The lower left flank of a hotel delivery robot needs a white cover with no fastener visible outside, 3,000 a year, wiped daily and brushed by luggage; it may reach 250 mm out from the robot's middle. Measured from the floor under the middle of the drive axle, it fastens to a front post, over a flange whose face lies 83.5 mm ahead and 206 mm out (M4 threads 330 and 510 mm up), to the floor plate's underside 87 mm up (M4 nuts 103 mm ahead and 102 mm behind, 206 mm out), and to two upright deck tabs facing outward: 180 mm behind, 190 out, 296 up, and 176 behind, 185 out, 559 up. It meets the door along a line from 112 mm ahead at 243 mm height to 99 mm ahead at 573, the base cover 112 mm ahead below 218 mm height, the upper cover at 573, the rear cover (below 236 mm the battery hatch) 120 mm out and the skirt at 64 to 104 mm, and must leave a lidar's view free between 218 and 243 mm height as far back as 57 mm behind the axle.

Everything is fastened from inside, so the fixings have to be part of the moulding. I use ABS with a 3 mm wall in a two-half mould.

The cover goes on sideways. At the front post and the floor plate it therefore has forked lugs, 14 mm wide and open at the end: they slide up to the screws' places and leave some play in and out, which a round hole would not. All four reach in to 200 mm from the robot's middle, 6 mm past the middle of their screws, so that the 8 mm heads bear on the prongs over their full width. The cut that clears the lidar slot inboard of 206 mm therefore keeps to between 208 and 253 mm height. Over the cover's full height it would take those 6 mm off three of the lugs, both at the post and the front one at the floor plate, and only half of each head would bear. At the two deck tabs stand 8.4 mm bosses with tapered pilot holes for 4.2 mm tapping screws driven outward through the tabs.

The lidar slot is moulded into the front half, with a bevelled lower lip rounded to 8 mm. Inboard of 206 mm the cover is cut away there, and a separate lining carries on the slot's floor. A narrow facet leads down to the door, which lies deeper than the cover. Seams to the fixed neighbours are 1 mm wide.

CAD program (CadQuery, mm):

```python
"""Left lower cover."""

import math
import cadquery as cq

WALL = 3
SEAM = 1  # between fixed covers
PIN_DRAFT = 0.6  # of bosses and their holes
HULL = ((-266, 50, 270, 50, 226, 2.4), (-268, 140, 271, 140, 229, 2.4), (-262, 244, 270, 244, 229.5, 2.4),
        (-251, 400, 265, 400, 229.5, 2.4), (-238, 573, 255, 573, 229.5, 2.4), (-227, 710, 243, 720, 229, 2.5),
        (-216, 800, 228, 845, 227, 2.6), (-205, 855, 205, 940, 221, 2.7), (-193, 895, 168, 1000, 212, 2.9),
        (-183, 920, 146, 1035, 203, 3.2), (-171, 940, 124, 1060, 195, 3.5), (-158, 956, 92, 1075, 187, 3.8),
        (-146, 965, 53, 1071, 181, 4.2))
DOOR_INSET = (4, 4, 4, 4, 4, 4, 4, 4, 3, 1, 0, 0, 0)  # the doors lie this far inside the side covers, row by row
FRONT = tuple((*row[:4], row[4] - inset, row[5]) for row, inset in zip(HULL, DOOR_INSET))
SKIRT_TOP = ((-300, 84), (-156, 84), (-134, 64), (165, 64), (215, 104), (300, 104))  # x, z
LIP = ((-284, 187, 300, 187, 256, 2.4), (-232, 229, 240, 229, 194, 2.4))  # the bevel under the lidar slot
SLOT_FLOOR, SLOT_TOP, SLOT_FALL = 218, 243, 3
SLOT_BACK = ((-106, 110), (38, 200), (76, 260))  # x, y of the slot's back wall
SLOT_EDGE = 206  # y at which the side cover takes over the slot's floor
LIP_BLEND = 8
DOOR_EDGE = ((-112, 243), (-99, 573))  # x, z
FRAME_BEVEL = 24
BAND_Z = (564, 582)
BACK_HALF = 120  # half width of rear cover and hatch
SCREW, PILOT = 4.2, 3.3  # for tapping screws
PLATE_T = 3
PLATE_Z = 87  # underside of the base plate, on the castors
TIER = 334
POST = (25, 14)
FRONT_POST = (-68.5, 206)
TAB_HOLE = 18
SIDE_TABS = ((180, 190, SLOT_TOP + PLATE_T + 50), (176, 185, SLOT_TOP + TIER - TAB_HOLE))
SIDE_LUGS_Z = (330, 510)
FLOOR_LUGS = ((-103, 206), (102, 206))
LUG_T, LUG_W = 2.4, 14
LINER_WALL = 2.5
LINER_X = FRONT_POST[0] - POST[0] / 2 - LINER_WALL
X, Y, Z = cq.Vector(1, 0, 0), cq.Vector(0, 1, 0), cq.Vector(0, 0, 1)


def whole(points):
    """A symmetric outline from its right half."""
    return [*points, *((x, -y) for x, y in reversed(points) if y)]


def zone(points, y0=-300, y1=300):
    """An outline of the side view, extruded across the robot."""
    return cq.Workplane("XZ", origin=(0, y0, 0)).polyline(points).close().extrude(y0 - y1)


def peg(point, d, length, draft):
    """A boss or hole that is d across at point and widens along Y."""
    end = d / 2 + length * math.tan(math.radians(draft))
    return cq.Workplane(obj=cq.Solid.makeCone(d / 2, end, length, cq.Vector(*point), Y))


def grown(points, by):
    """A counter-clockwise outline whose edges are moved out."""
    corners = [cq.Vector(*p) for p in points]
    normals = [(b - a).normalized().cross(Z) for a, b in zip(corners, corners[1:] + corners[:1])]
    out = []
    for k, corner in enumerate(corners):
        n, m = normals[k - 1], normals[k]
        point = corner + (n + m) * (by / (1 + n.dot(m)))
        out.append((point.x, point.y))
    return out


def ruled(*outlines):
    wires = [cq.Wire.makePolygon(points, close=True) for points in outlines]
    return cq.Workplane(obj=cq.Solid.makeLoft(wires, True))


def ring(points):
    edge = cq.Edge.makeSpline(list(points), periodic=True, parameters=list(range(len(points) + 1)))
    return cq.Wire.assembleEdges([edge])


def plan(row, count=32, ends=4.6):
    """Points round one row: a bowed front and back, round corners and nearly flat sides."""
    xf, zf, xr, zr, half, full = row
    middle, along = cq.Vector(xf + xr, 0, zf + zr) * 0.5, cq.Vector(xr - xf, 0, zr - zf) * 0.5
    points = []
    for k in range(count):
        c, s, r = math.cos(k * math.tau / count), math.sin(k * math.tau / count), 1
        for _ in range(20):
            r /= (abs(r * c) ** ends + abs(r * s) ** full) ** (2 / (ends + full))
        points.append(middle + along * (r * c) + Y * (half * r * s))
    return points


def inward(net, depth):
    """Rings of points, moved into their body square to its surface."""
    caps = [(r[len(r) // 4] - r[0]).cross(r[len(r) // 2] - r[0]).normalized() for r in (net[0], net[-1])]
    out = []
    for i, row in enumerate(net):
        moved = []
        for k, point in enumerate(row):
            along = row[(k + 1) % len(row)] - row[k - 1]
            below = along.cross(point - net[i - 1][k]).normalized() if i else caps[0] * -1
            above = along.cross(net[i + 1][k] - point).normalized() if i + 1 < len(net) else caps[1]
            moved.append(point - (below + above) * (depth / (1 + below.dot(above))))
        out.append(moved)
    return out


def faired(line):
    """The points of a line, with more of them on the smooth curve between."""
    chords = [b - a for a, b in zip(line, line[1:])]
    ways = [(a * (1 / a.dot(a)) + b * (1 / b.dot(b))).normalized() for a, b in zip(chords, chords[1:])]
    ways = [chords[0].normalized() * 2 - ways[0], *ways, chords[-1].normalized() * 2 - ways[-1]]
    points = []
    for start, chord, a, b in zip(line, chords, ways, ways[1:]):
        points += [start, start + chord * 0.5 + (a - b) * (chord.Length / 8)]
    return [*points, line[-1] - ways[-1] * (chords[-1].Length / 16), line[-1]]


def body(rows, depth=0, creased=False):
    """The solid through rows, or what lies deeper than depth inside it."""
    net = inward([plan(row) for row in rows], depth)
    if not creased:
        net = zip(*(faired(line) for line in zip(*net)))
    return cq.Workplane(obj=cq.Solid.makeLoft([ring(points) for points in net], creased))


def hit(solid, point):
    """Where a ray along Y from inside leaves the solid."""
    start = cq.Vector(*point)
    inside = cq.Edge.makeLine(start, start + Y * 400).intersect(solid.val())
    return cq.Vector(start.x, max(v.toTuple()[1] for v in inside.Vertices()), start.z)


hull, front = body(HULL), body(FRONT)


def frame_bevel(depth):
    """The narrow facet that leads from the right side cover down to the doors."""
    (x0, z0), (x1, z1) = DOOR_EDGE
    sections = []
    for x, z in [(x0, z0 - 8), (x1, z1)]:
        low, high = hit(front, (x, 0, z)), hit(hull, (x + FRAME_BEVEL, 0, z))
        a, b = low - (high - low) * 0.4 - Y * depth, high + (high - low) * 0.6 - Y * depth
        sections.append([a, b, b + Y * 20, a + Y * 30])
    return ruled(*sections)


def slot(depth):
    """The lidar slot, with its bevelled lower lip."""
    x0 = -300
    outline = grown(whole([(x0, SLOT_BACK[-1][1]), *reversed(SLOT_BACK)])[::-1], depth)
    lip = body(LIP, depth, True).cut(
        zone([(x0, SLOT_FLOOR - SLOT_FALL - depth), (DOOR_EDGE[0][0], SLOT_FLOOR - depth),
              (300, SLOT_FLOOR - depth), (300, 260), (x0, 260)])
    )
    return (
        cq.Workplane("XY", origin=(0, 0, LIP[0][1] + 5))
        .polyline(outline).close()
        .extrude(SLOT_TOP - LIP[0][1] - 5)
        .cut(lip)
    )


def lower_skin(depth):
    skin = body(HULL, depth).cut(slot(depth))
    if not depth:
        slot_edges = cq.selectors.BoxSelector((-300, -300, 150), (300, 300, 260))
        skin = skin.edges(slot_edges).edges("<Z").fillet(LIP_BLEND)
    return skin.cut(frame_bevel(depth))


def under_skirt_top(shift):
    return zone([(300, 0), (-300, 0), *((x, z + shift) for x, z in SKIRT_TOP)])


def boss(point):
    return peg(point, 2 * SCREW, 70, PIN_DRAFT)


def pilot(point):
    return peg(point, PILOT, hit(hull, point).y - point[1] - WALL - 1, -PIN_DRAFT)


def lug(seat, normal):
    """A forked lug that reaches in from the right cover and lies on a face at seat."""
    plane = cq.Plane(origin=seat, xDir=Y, normal=normal)
    lean = math.tan(math.radians(0.55))

    def corners(u):
        half_w, half_t = LUG_W / 2 + 2 * u * lean, LUG_T / 2 + (u - 4) * lean
        return [plane.toWorldCoords((u, v * half_w, LUG_T / 2 + w * half_t))
                for v, w in ((-1, -1), (1, -1), (1, 1), (-1, 1))]

    gap = (
        cq.Workplane(plane)
        .polyline([(-8, -2.5), (2.3, -2.2), (2.3, 2.2), (-8, 2.5)]).close()
        .extrude(6, both=True)
    )
    return ruled(corners(-6), corners(30)).cut(gap)


def make_right_lower_cover():
    seam = sum(BAND_Z) / 2 - SEAM / 2
    (x0, z0), (x1, _) = DOOR_EDGE
    side = zone([(x0 + SEAM / 2, 0), (x0 + SEAM / 2, z0), (x1 + SEAM / 2, seam), (300, seam), (300, 0)],
                BACK_HALF + SEAM)
    # The block makes room for the slot's lining; it spares the lugs above and below
    lining = (
        cq.Workplane("XY")
        .box(SLOT_BACK[-1][0] + 300, SLOT_EDGE, SLOT_TOP - SLOT_FLOOR + 20, centered=False)
        .translate((-300, 0, SLOT_FLOOR - 10))
    )
    cover = lower_skin(0).intersect(side).cut(under_skirt_top(SEAM)).cut(lining)

    fixings = [lug((LINER_X, FRONT_POST[1], z), X * -1) for z in SIDE_LUGS_Z]
    fixings += [boss(point) for point in SIDE_TABS]
    fixings += [lug((x, y, PLATE_Z), Z * -1) for x, y in FLOOR_LUGS]
    inside = lower_skin(WALL)
    for fixing in fixings:
        inside = inside.cut(fixing)
    cover = cover.cut(inside)

    for point in SIDE_TABS:
        cover = cover.cut(pilot(point))
    return cover


result = make_right_lower_cover().mirror("XZ")
```
